A wardrobe's hanging bay needs a rail for 200 N of clothes, which may all hang at mid span. The uprights are 430 mm apart. Each carries a cradle 15 mm deep with a 2.5 mm floor against the upright, a gap 15.4 mm wide at its narrowest and a rounded seat of 7.7 mm radius. Two small catches, 18 mm above the centre of that seat, snap over the rail's rounded shoulders. Two screws hold each cradle, 4 and 36 mm above the same centre; their heads, 8 mm across, stand 2 mm proud of the floor. A shelf lies 100 mm above the same centre, and hanger hooks must pass between. The owner pushes the rail in from above by hand, and hangers slide along it every day. With two to a wardrobe, 20,000 a year are needed.

Stock flat-oval steel tube, 30 × 15 mm with a 1 mm wall, suits the cradle: its lower edge matches the round seat and its upper shoulders sit under the catches. Standing on edge, it is stiff where the clothes pull. With 200 N at the middle, and the rail's whole 419 mm taken as the span, stress is 200 × 419 / 4 × 15 / 7,065 = 44 MPa, far below the 235 MPa yield of S235.

The only work is a saw cut to 419 mm, deburring of both ends, which the owner handles, and chrome plating, which resists the wear of the hooks. That length leaves 3 mm to each cradle floor, and 1 mm to the screw heads as the rail comes down. Pushed fully to one side, the rail takes the lower screw head into its open end and still lies 6.5 mm in the other cradle.

The model, in CadQuery:

```python
"""Clothes rail. Origin: the middle of the rail, about 7 mm above the centre of the cradles' seats; z is up."""

import cadquery as cq

WIDTH = 1350
BOARD = 15
INNER = WIDTH - 2 * BOARD
BAY = (INNER - 2 * BOARD) / 3
RAIL_H, RAIL_W, RAIL_WALL, RAIL_END = 30, 15, 1, 5.5

rail = (
    cq.Workplane("YZ")
    .slot2D(RAIL_H, RAIL_W, 90)
    .slot2D(RAIL_H - 2 * RAIL_WALL, RAIL_W - 2 * RAIL_WALL, 90)
    .extrude(BAY / 2 - RAIL_END, both=True)
)

result = rail
```
